A servo motor's power cable leaves a plastic box sideways and must turn at once to run along the body. The part seals it in the wall and guides the turn.

Datum: the point on the cable's axis where its bend begins, inside the box.
- Cable: 6.5 mm round; bends through 90° in a level plane at 19.5 mm radius.
- Wall: 2.2 mm thick; its outer face is 7.8 mm from the datum along the cable's first direction.
- Hole in the wall: oval, 11.4 mm level by 8.6 mm high, its centre 1.4 mm from the datum's line toward the inside of the bend.
- A cable clamp inside begins 7.2 mm from the wall's outer face.
- The part goes in from outside by hand, stays in when the cable is tugged, and must not rotate.
- Oil, jets of water (IP65), about 100 °C.
- 10,000 a year.

Sealing, snapping in and guiding a bend all call for rubber. NBR stands oil. It is moulded in halves that part in the plane of the bend; two curved pins form the bore, and the part strips off them.

The bore follows the cable's 19.5 mm radius and is 6.2 mm, so it grips the 6.5 mm sheath. By the time it reaches the wall the cable has already begun to turn, which is why it crosses the oval at a slant.

The neck is 11.6 × 8.8 mm, 0.2 mm over the hole each way, and its oval shape stops rotation. Outside, a 1.5 mm collar bears on the wall. Inside, a 2 mm barb catches mainly at the oval's two ends, which keeps it easy to push in; it ends 3 mm short of the clamp.

Outside the wall the elbow is 9 mm thick as far as 50° of the bend and 8 mm from there to 90°, so it grows softer toward its free end.

The model, in build123d:

```python
"""Elbow relief. Seals the power cable in the box's wall and leads it rearward. x and y are counted from the middle of the box, z from the cable's height: the datum, where the bend begins, is at (-14.5, 4.5, 0). From there the cable runs toward -x and turns to -y, which is rearward."""

import math
from build123d import *

MOULD_DRAFT = 1
BOX_W = 45
BOX_WALL = 2.2
GLAND_Z = 13.2
BARB_L = 2
POWER_CABLE_D = 6.5
ELBOW_ROOT_D = 9
ELBOW_TIP_D = 8
ELBOW_STEP = 50
CABLE_Y, BEND_R, ELBOW_BORE = 4.5, 3 * POWER_CABLE_D, 6.2
ENTRY_Y, ENTRY_W, ENTRY_H, ENTRY_TIGHT, ENTRY_LIP, ELBOW_COLLAR_T = CABLE_Y - 1.4, 11.4, 8.6, 0.2, 0.9, 1.5  # an oval hole, in which the elbow can't turn
CLAMP_X = -11
CLAMP_W = 7
BEND_X = CLAMP_X - CLAMP_W / 2


def lean(depth, angle):
    return depth * math.tan(math.radians(angle))


GLAND_X = -BOX_W / 2 + lean(GLAND_Z, MOULD_DRAFT)


def entry_section(x, grown=0):
    """The oval of the power cable's entry, across x."""
    with BuildSketch(Plane.YZ.offset(x)) as oval:
        with Locations((ENTRY_Y, 0)):
            SlotOverall(ENTRY_W + 2 * grown, ENTRY_H + 2 * grown)
    return oval.sketch


def cable_bend(d, start, end):
    """A round body along the power cable's bend, which turns it from -x at 0 degrees to -y at 90."""
    centre = Pos(BEND_X, CABLE_Y - BEND_R)
    with BuildPart() as bend:
        with BuildSketch(Plane(centre * Rot(0, 0, start) * Plane.YZ.location)):
            with Locations((BEND_R, 0)):
                Circle(d / 2)
        revolve(axis=Axis(centre.position, (0, 0, 1)), revolution_arc=end - start)
    return bend.part


root, tip, bore = cable_bend(ELBOW_ROOT_D, 0, ELBOW_STEP), cable_bend(ELBOW_TIP_D, ELBOW_STEP, 90), cable_bend(ELBOW_BORE, 0, 100)
collar, neck = entry_section(GLAND_X, ENTRY_LIP), entry_section(GLAND_X, ENTRY_TIGHT / 2)
with BuildPart() as elbow:
    add(root)
    add(tip)
    split(bisect_by=Plane.YZ.offset(GLAND_X), keep=Keep.BOTTOM)
    extrude(collar, -ELBOW_COLLAR_T)
    extrude(neck, BOX_WALL)
    with BuildSketch(Plane.YZ.offset(GLAND_X + BOX_WALL)):  # the barb catches at the oval's ends
        with Locations((ENTRY_Y, 0)):
            SlotOverall(ENTRY_W + 2 * ENTRY_LIP, ENTRY_H + 2 * ENTRY_TIGHT)
    extrude(amount=BARB_L, taper=25)
    add(bore, mode=Mode.SUBTRACT)

result = elbow.part
```
